A telescope's secondary mirror is held from behind at three points, without any clamp on its edge. This part is the link at one point, between glass and metal.

- The mirror is low-expansion glass and weighs 3.9 kg. Its back has three sockets of 24 mm diameter, 16.2 mm deep.
- Behind it lies an aluminium plate, 10 mm thick. At each socket the plate has a springy eye of 10 mm diameter, with a hole for an M5 x 16 screw.
- The glass must stay 1 mm clear of the plate.
- As the plate grows or shrinks, the eye pushes the part sideways with up to 40 N. The mirror's weight adds 13 N per point.
- From -15 to 50 °C the part must not strain the glass enough to bend its surface.

36 are needed a year.

Anything that swells inside a glass socket can bend the mirror or crack it, so material and fit come first. Titanium grows far less than aluminium: across the bonded face, about 0.006 mm in 35 K against 0.018 mm.

The body is 23 mm across, so 0.5 mm stays free all round. This gap must not be filled: silicone swells by about 2% of its volume in 30 K, and shut in 16 mm deep it would press on the glass with several MPa. Three dabs of soft silicone at the mouth, each about 3 mm wide, have room to bulge. Only its end is bonded, with 0.2 mm of epoxy on the socket's floor; the 16 mm length allows for that. The bonded face is 21.4 mm across inside its chamfer. A push of 40 + 13 = 53 N, about 22 mm away in the middle of the plate, stresses the bond by about 1.2 MPa.

Heat and cold load the bond more. The glass grows even less than titanium, so at the rim the epoxy must shear by up to 0.003 mm, or 1.6% of its thickness. In a stiff epoxy, with a shear modulus of 1 GPa, that makes up to 16 MPa, which the glass feels too, and it should bear no more than about 10 MPa for long. So the epoxy must be a flexible one, with a shear modulus of at most 0.3 GPa even at -15 °C, which makes up to 5 MPa. Whether the mirror's surface stays true is still open: a puck bonded into a sample of the same glass must be measured at -15 and 50 °C before a mirror is bonded.

A neck of 10 mm diameter and 1 mm height matches the plate's eye and holds the glass off the plate.

The M5 thread is blind, with 6 mm of screw in it, and leaves nearly 8 mm of solid metal above the bond. The whole part is turned, drilled and tapped on the lathe.

The model, in CadQuery:

```python
"""Mirror puck. Its neck keeps the glass off the plate. Epoxy holds its end only, and the gap round it stays open but for three dabs of silicone at its mouth, so that nothing swells against the glass."""

import cadquery as cq

PITCH = {3: 0.5, 4: 0.7, 5: 0.8, 6: 1, 8: 1.25, 10: 1.5, 12: 1.75, 16: 2, 20: 2.5}
EDGE = 0.8

TILT_T = 10
PUCK_D = 23
PUCK_T = 16
PUCK_NECK = 10
PUCK_LIFT = 1
PUCK_SCREW_M = 5
PUCK_SCREW_LENGTH = 16


def blind_thread(body, m, depth):
    """Tapped two pitches deeper than the screw goes, and drilled two more."""
    pitch = PITCH[m]
    drill = round(m - pitch + 0.01, 1)
    return (
        body.faces(">Z")
        .workplane(origin=(0, 0, 0))
        .cboreHole(drill, m, depth + 2 * pitch, depth + 4 * pitch)
    )


end = -PUCK_LIFT - PUCK_T
puck = (
    cq.Workplane("XY", origin=(0, 0, end))
    .circle(PUCK_D / 2)
    .extrude(PUCK_T)
    .faces("<Z or >Z")
    .edges()
    .chamfer(EDGE)
)
neck = cq.Workplane("XY", origin=(0, 0, -PUCK_LIFT)).circle(PUCK_NECK / 2).extrude(PUCK_LIFT)
puck = puck.union(neck)

result = blind_thread(puck, PUCK_SCREW_M, PUCK_SCREW_LENGTH - TILT_T)
```
